- One of two legs that hold a field robot's driven wheel. It carries one end of the turning axle.
- Datum: the axle's axis and the leg's inner face, toward the wheel.
- Bearing: 62 mm outside, 17 mm wide, its inner side level with the inner face. A 32 mm washer and a screw head on the axle's end stand outside it.
- Top: a flat seat 274 mm above the axle, 150 mm long and 20 mm deep. Three M8 screws come down through it at -55, 0 and 55 mm, 10 mm from the inner face.
- Mechanics must free the wheel by undoing those screws and pulling the leg outward, with the bearing left on the axle.
- Loads at the axle: 1,600 N upward, with 1,000 N outward.
- Mud and rain; 160 a year.

The outward 1,000 N governs, because it bends the leg across its thickness. I mill it from 20 mm 6061-T6 plate: 150 mm wide at the top, tapering from 175 mm above the axle to a 40 mm radius round the bearing.

A 14 mm deep pocket in the inner face saves weight and leaves a 6 mm web between 12 mm ribs. At its upper end the stress is 1,000 × 244 / 2,290 mm³ = 107 MPa, against a yield near 276 MPa. The pocket stops 30 mm below the top, so the threads stay in solid metal.

The bearing seat opens inward and is 17.2 mm deep, which leaves the ring 0.2 mm of float. A lip with a 55 mm hole takes the outward thrust and passes over the washer when the leg is pulled off.

The screws lie 10 mm from the edge about which the leg tips, so each carries about 9 kN. Their threads are 22 mm deep.

The part in CadQuery (millimetres):

```python
"""Fork leg. The outer face is at z = LEG_T. The seat is H7 and opens inward: with its three screws out, the leg slides off its bearing and frees the wheel."""

import math
import cadquery as cq

PITCH = {3: 0.5, 4: 0.7, 5: 0.8, 6: 1, 8: 1.25, 10: 1.5}
CORE = {3: 2.5, 4: 3.3, 5: 4.2, 6: 5, 8: 6.8}
TYRE_R = 200
CROWN_Z = 472
LEG_W = 150
LEG_T = 20
LEG_SCREWS, LEG_REBATE = (-55, 0, 55), 2
LEG_R, LEG_KNEE, LEG_H = 40, 175, CROWN_Z + LEG_REBATE - TYRE_R
LEG_POCKET_RIM, LEG_POCKET_TOP, LEG_POCKET_DEPTH = 12, 30, 14  # lightening pocket on the inner face
AXLE_BEARING_D = 62
AXLE_BEARING_W = 17
AXLE_SHOULDER_D = 55
AXLE_FLOAT = 0.2  # between each outer ring and its leg's lip


def blind_threads(points, size, depth):
    """The tap's drill goes three pitches deeper than the thread."""
    return points.cboreHole(CORE[size], size, depth, depth + 3 * PITCH[size])


def leg_outline():
    """About the axle: straight down to the knee, then tapering to the round foot."""
    slope = math.atan2(LEG_KNEE, LEG_W / 2) - math.acos(LEG_R / math.hypot(LEG_W / 2, LEG_KNEE))
    x, y = LEG_R * math.cos(slope), LEG_R * math.sin(slope)
    return (
        cq.Workplane("XY")
        .moveTo(x, y)
        .lineTo(LEG_W / 2, LEG_KNEE)
        .lineTo(LEG_W / 2, LEG_H)
        .lineTo(-LEG_W / 2, LEG_H)
        .lineTo(-LEG_W / 2, LEG_KNEE)
        .lineTo(-x, y)
        .threePointArc((0, -LEG_R), (x, y))
        .close()
    )


def leg_pocket():
    wide, narrow, low, top = LEG_W / 2 - LEG_POCKET_RIM, LEG_R - 3, LEG_R + 6, LEG_H - LEG_POCKET_TOP
    return (
        cq.Workplane("XY")
        .polyline([(narrow, low), (wide, LEG_KNEE), (wide, top), (-wide, top), (-wide, LEG_KNEE), (-narrow, low)])
        .close()
        .extrude(LEG_POCKET_DEPTH)
        .edges("|Z")
        .fillet(12)
    )


LEG_SEAT_DEPTH, LEG_THREAD = AXLE_BEARING_W + AXLE_FLOAT, 22

leg = (
    leg_outline()
    .extrude(LEG_T)
    .cut(leg_pocket())
    .cut(cq.Workplane("XY").circle(AXLE_SHOULDER_D / 2).extrude(LEG_T))
    .cut(cq.Workplane("XY").circle(AXLE_BEARING_D / 2).extrude(LEG_SEAT_DEPTH))
)
leg = (
    leg.faces("<Z")
    .edges("%CIRCLE")
    .filter(lambda e: abs(e.radius() - AXLE_BEARING_D / 2) < 1e-6)
    .chamfer(0.5)
)
leg = blind_threads(
    leg.copyWorkplane(cq.Workplane("ZX", origin=(0, LEG_H, LEG_T / 2))).pushPoints([(0, x) for x in LEG_SCREWS]),
    8,
    LEG_THREAD,
)

result = leg
```
